- Holds a 100 g battery pack down on the floor of a small robot that children carry and set down hard; allow 10 N upward.
- Datum: centre of the pack on the robot's floor, y rearward, z up, mm.
- Pack: 68 across the robot, 37 along y, 19 high.
- A foam pad, 30 × 8 × 3, is stuck between strap and pack and should be squeezed to 2.
- Front anchor: M3 thread at y −24, top at z 21, for a pan-head screw driven from above.
- Rear anchor: an eye at y 24, 7 deep, with an opening 8.6 wide, from z 20.4 to 24.
- Staff change the pack with one screwdriver, working from above through a hand-sized opening.
- Yearly number: 100.

One screwdriver and little room suggest one screw and one hooked end. The rear tip, 8 mm wide, slides into the eye, and an M3 screw holds the front. To release the pack, staff take out the screw, draw the strap forward and lift it.

The strap is a flat bar, 14 mm wide and 3 mm thick. With 10 N at the middle of its 48 mm span, the stress is (10 × 48 / 4) / (14 × 3² / 6) = 6 MPa, low for PETG. It lies at z 21, which squeezes the foam to 2 mm on the 19 mm pack. Its top meets the top of the eye, so the tip cannot lift.

I print it flat, so that bending pulls along the layers and does not part them. The tip's corners are cut back by 1 mm and its upper edge by 0.8 mm, to find the eye by feel. The screw hole is 3.4 mm.

The model, in FreeCAD:

```python
"""Battery strap. Its tip goes into the eye behind the pack; its one screw lies in front of the pack.

The origin is above the pack's centre, on the strap's underside, 21 mm above the robot's floor; y runs rearward.
"""

import FreeCAD as App
import Part
from FreeCAD import Vector

STRAP_PITCH = 48
STRAP_T = 3
STRAP_W = 14
STRAP_TIP = 8

r = STRAP_W / 2
front = -STRAP_PITCH / 2
rear = STRAP_PITCH / 2 - STRAP_W + 2
slot = Part.Wire([
    Part.Arc(Vector(-r, front, 0), Vector(0, front - r, 0), Vector(r, front, 0)).toShape(),
    Part.LineSegment(Vector(r, front, 0), Vector(r, rear, 0)).toShape(),
    Part.Arc(Vector(r, rear, 0), Vector(0, rear + r, 0), Vector(-r, rear, 0)).toShape(),
    Part.LineSegment(Vector(-r, rear, 0), Vector(-r, front, 0)).toShape(),
])
strap = Part.Face(slot).extrude(Vector(0, 0, STRAP_T))

x = STRAP_TIP / 2
end = STRAP_PITCH / 2 + 4
tip = Part.makePolygon([
    Vector(-x, 0, 0),
    Vector(x, 0, 0),
    Vector(x, end - 1, 0),
    Vector(x - 1, end, 0),
    Vector(-x + 1, end, 0),
    Vector(-x, end - 1, 0),
    Vector(-x, 0, 0),
])
strap = strap.fuse(Part.Face(tip).extrude(Vector(0, 0, STRAP_T))).removeSplitter()

tip_edges = [
    e for e in strap.Edges
    if e.CenterOfMass.y > end - 0.01 and e.CenterOfMass.z > STRAP_T - 0.01
]
strap = strap.makeChamfer(0.8, tip_edges)
strap = strap.cut(Part.makeCylinder(1.7, STRAP_T + 2, Vector(0, -STRAP_PITCH / 2, -1)))

result = strap
Part.show(result)
```
